This piece carries everything in a benchtop air controller (2,000 a year, dry indoors) and fits a cover 229 mm wide and 79.5 high inside. In mm, with x from the middle, y from the cover's front edge and z from the underside, the front takes M12 couplers at x/z -96.5/24 and -96.5/52, an M30 regulator at -65.5/38, a 40 mm gauge at -17/38, a 64.5 x 16 display (M2 studs 75 x 31 apart) at 59/50, a key board (M3 fixings 55 x 13.6 apart) at 61/18 with keys at 43.2/18, 50/11.2, 50/24.8, 77.5/11.2 and 77.5/24.8, and lamps at 68.3/11.2 and 68.3/24.8; the rear, against the cover's lip at y 184.5, takes an M12 air inlet at -90/38, 12 mm valve cores at -54/24 and -54/52, M12 sockets at -6/50 and 22/50, and a C14 inlet with switch and fuse at 78/34 (cut-out 27.5 wide and 47.5 high, M3 screws at x 58 and 98). The floor takes M4 earth studs at x/y 100/150 and 76/130, and M3 fixings for the control board (62 x 90 apart round 19/112), supply (84/51.5, 84/106.5), valve bracket (-41/137.5, -67/147.5) and feet (±100.5/15, ±100.5/171); M3 cover screws enter each side at y/z 12/8, 12/60 and 174/8, and the rear at x/z ±80/69; inlets, couplers and regulator may each see 100 N.

With parts to fit on the front, rear and floor, the chassis is a U: a floor with front and rear walls, open above and largely open at the sides. It is 1.5 mm galvanised steel, punched flat, folded and powder coated, which needs no dedicated tooling.

- The width is 228.4 mm, which leaves 0.3 mm a side in the cover. Two 0.07 mm coats take 0.14 of that.
- Flanges 14 mm high along the floor take the low side screws. Two ears folded back from the front wall take the upper ones.
- Screws that have no room for a nut go into drawn, tapped collars with 2.8 mm of thread.
- Corner reliefs keep the folds from tearing into each other.

A 100 N pull on the air inlet bends the rear wall at its foot: 100 × 35 / 82 mm³ = 43 MPa, if the whole width shares it and the cover gives no help.

The part in FreeCAD (millimetres):

```python
"""Chassis."""

import math

import FreeCAD as App
import Part
from FreeCAD import Vector

CASE_W, CASE_D, CASE_H = 232, 186, 81
T, BEND_R, COVER_R = 1.5, 1.5, 2.5  # sheet, and inside radii
RELIEF, CORNER_R = 2, 2.5  # bend reliefs, and the walls' upper corners
HALF, WALL_H = CASE_W / 2 - T - 0.3, CASE_H - T - 0.5  # the chassis leaves room for two coats and the brake's scatter
FRONT = 2  # the front wall stands back under the cover
REAR, REAR_H = CASE_D - T, CASE_H - T - COVER_R - 0.5  # the rear wall lies against the cover's lip, under its bend
LIP_SCREWS = [(-80, 69), (80, 69)]
FLANGE_H, EAR_L, EAR_H = 14, 16, 16
SCREW_Y = 12
SCREW_LOW = 8
SCREW_HIGH = 60
COVER_SCREWS = [(SCREW_Y, SCREW_HIGH), (SCREW_Y, SCREW_LOW), (CASE_D - SCREW_Y, SCREW_LOW)]  # those on the left
M2 = 2
M3 = 3
M3_HOLE = 3.4
M4 = 4
COLLAR_H = 1.3
FOOT_X = 100.5
FOOT_Y = 15
FEET = [(x, y) for x in (-FOOT_X, FOOT_X) for y in (FOOT_Y, CASE_D - FOOT_Y)]
AXIS_Z, OUTLET_X, OUTLET_PITCH, REG_X, GAUGE_X = 38, -96.5, 28, -65.5, -17
OUTLET_Z = [AXIS_Z + OUTLET_PITCH / 2, AXIS_Z - OUTLET_PITCH / 2]  # trigger air at supply pressure, regulated atomising air
M12_HOLE = 12.2
REG_HOLE = 30.5
GAUGE_HOLE = 41
AIR_HOLES = [*[(OUTLET_X, z, M12_HOLE) for z in OUTLET_Z], (REG_X, AXIS_Z, REG_HOLE), (GAUGE_X, AXIS_Z, GAUGE_HOLE)]
WINDOW_X = 59
WINDOW_Z = 50
OPENING_W, OPENING_H = 65, 17.5  # in the wall, behind the window
KEY_Z, KEY_STEP, ARROW_X, LAMP_X, KEY_X = 18, 6.8, 50, 68.3, 77.5
KEY_ROWS = [KEY_Z + KEY_STEP, KEY_Z - KEY_STEP]
ARROWS = [*[(ARROW_X, z) for z in KEY_ROWS], (ARROW_X - KEY_STEP, KEY_Z)]  # up, down, left
KEYS = ARROWS + [(KEY_X, z) for z in KEY_ROWS]  # and time, shot
LAMPS = [(LAMP_X, z) for z in KEY_ROWS]
KEY_HOLE, LAMP_HOLE = 7, 4  # in the wall
AIR_INLET_X = -90
VALVE_X = -54
VALVE_H = 24
COIL_H = 34
VALVE_Y, EXHAUST_HOLE = REAR + 0.5 - VALVE_H - COIL_H, 14  # the coils' nuts reach through the rear wall, so the valves exhaust outside
BRACKET_Y = VALVE_Y - T
BRACKET_COLLARS = [(12, -13), (22, 13)]
BRACKET_SCREWS = [(VALVE_X - y, BRACKET_Y + x) for x, y in BRACKET_COLLARS]
STANDOFF_D = 4.2
LCD_HOLES = [(x, y) for x in (-37.5, 37.5) for y in (-15.5, 15.5)]  # 16 x 2 module, 75 x 31
KEYBOARD_X = 61
KEYBOARD_HOLES = [(x, y) for x in (-27.5, 27.5) for y in (-KEY_STEP, KEY_STEP)]
BOARD_X = 19
BOARD_Y = 112
BOARD_HOLES = [(x, y) for x in (-31, 31) for y in (-45, 45)]
SUPPLY_X, SUPPLY_Y, SUPPLY_HOLES = 84, 79, [(-27.5, 0), (27.5, 0)]
INLET_X, INLET_Z, INLET_W, INLET_H, INLET_SCREWS = 78, 34, 27.5, 47.5, [-20, 20]  # IEC 60320 C14
SOCKET_X, SOCKET_Z = [-6, 22], 50  # GX12 for pedal and machine
FLOOR_STUDS = [(100, 150), (76, 130)]
FRONT_STUDS = [(WINDOW_X + x, WINDOW_Z + y) for x, y in LCD_HOLES]
FRONT_STANDOFFS = [(KEYBOARD_X + x, KEY_Z + y) for x, y in KEYBOARD_HOLES]
FLOOR_STANDOFFS = [(BOARD_X + x, BOARD_Y + y) for x, y in BOARD_HOLES]
SUPPLY_SCREWS = [(SUPPLY_X, SUPPLY_Y + x) for x, _ in SUPPLY_HOLES]
FRONT_HOLES = AIR_HOLES + [(*p, d) for places, d in ((KEYS, KEY_HOLE), (LAMPS, LAMP_HOLE), (FRONT_STUDS, M2), (FRONT_STANDOFFS, STANDOFF_D))
                           for p in places]
REAR_HOLES = [(AIR_INLET_X, AXIS_Z, M12_HOLE)] + [(x, SOCKET_Z, M12_HOLE) for x in SOCKET_X] + [(VALVE_X, z, EXHAUST_HOLE) for z in OUTLET_Z]
REAR_COLLARS = [(INLET_X + x, INLET_Z) for x in INLET_SCREWS] + LIP_SCREWS
FLOOR_HOLES = [(*p, M3_HOLE) for p in SUPPLY_SCREWS + BRACKET_SCREWS] + [(*p, STANDOFF_D) for p in FLOOR_STANDOFFS] + [(*p, M4) for p in FLOOR_STUDS]

X, Y, Z = Vector(1, 0, 0), Vector(0, 1, 0), Vector(0, 0, 1)


def block(center, length, width, height):
    """A box about its center."""
    return Part.makeBox(length, width, height, center - Vector(length / 2, width / 2, height / 2))


def channel(base, across, up, width, height, length):
    """A sheet bent to a U that stands on base, the middle of its underside."""
    side, outer = width / 2, BEND_R + T
    flat = side - outer
    along = across.cross(up)
    start = base - along * (length / 2)

    def at(u, v):
        return start + across * u + up * v

    def lines(*points):
        return Part.makePolygon([at(u, v) for u, v in points]).Edges

    def bend(u, r, *angles):
        turns = [math.radians(a) for a in angles]
        return Part.Arc(*[at(u + r * math.cos(a), outer + r * math.sin(a)) for a in turns]).toShape()

    wire = Part.Wire([
        *lines((-flat, 0), (flat, 0)),
        bend(flat, outer, 270, 315, 360),
        *lines((side, outer), (side, height), (side - T, height), (side - T, outer)),
        bend(flat, BEND_R, 360, 315, 270),
        *lines((flat, T), (-flat, T)),
        bend(-flat, BEND_R, 270, 225, 180),
        *lines((T - side, outer), (T - side, height), (-side, height), (-side, outer)),
        bend(-flat, outer, 180, 225, 270),
    ])
    return Part.Face(wire).extrude(along * length)


COLLARS = [*[(Vector(x, y, T), Z) for x, y in FEET], *[(Vector(x, REAR - T, z), -Y) for x, z in REAR_COLLARS],
           *[(Vector(s * (HALF - T), y, z), X * -s) for s in (-1, 1) for y, z in COVER_SCREWS]]

notch, middle = T + BEND_R + RELIEF, (FRONT + REAR) / 2

# floor and walls
chassis = channel(Vector(0, middle, 0), Y, Z, REAR - FRONT, WALL_H, 2 * HALF)
chassis = chassis.cut(block(Vector(0, REAR, WALL_H), CASE_W, 4 * T, 2 * (WALL_H - REAR_H)))
corners = [e for e in chassis.Edges if e.CenterOfMass.z > REAR_H - T and e.BoundBox.YLength > T / 2]
chassis = chassis.makeFillet(CORNER_R, corners)

for x in (-HALF, HALF):  # bend reliefs
    chassis = chassis.cut(block(Vector(x, CASE_D / 2, 0), 2 * notch, CASE_D, 2 * notch))
    chassis = chassis.cut(block(Vector(x, FRONT, SCREW_HIGH), 2 * notch, 2 * notch, EAR_H + 2 * RELIEF))

# side flanges
chassis = chassis.fuse(channel(Vector(0, middle, 0), X, Z, 2 * HALF, FLANGE_H, 2 * (middle - FRONT - notch)))

# ears for the upper screws
chassis = chassis.fuse(channel(Vector(0, FRONT, SCREW_HIGH), X, Y, 2 * HALF, EAR_L, EAR_H))
chassis = chassis.removeSplitter()

holes = [Part.makeCylinder(d / 2, T, Vector(x, FRONT, z), Y) for x, z, d in FRONT_HOLES]
holes.append(block(Vector(WINDOW_X, FRONT + T / 2, WINDOW_Z), OPENING_W, T, OPENING_H))
holes += [Part.makeCylinder(d / 2, T, Vector(x, REAR - T, z), Y) for x, z, d in REAR_HOLES]
holes.append(block(Vector(INLET_X, REAR - T / 2, INLET_Z), INLET_W, T, INLET_H))
holes += [Part.makeCylinder(d / 2, T, Vector(x, y, 0), Z) for x, y, d in FLOOR_HOLES]
chassis = chassis.cut(holes)

for place, out in COLLARS:  # drawn and tapped M3
    chassis = chassis.fuse(Part.makeCylinder((M3 + T) / 2, COLLAR_H, place, out))
    chassis = chassis.cut(Part.makeCylinder(M3 / 2, 2 * T, place - out * T, out))

result = chassis.removeSplitter()
Part.show(result)
```
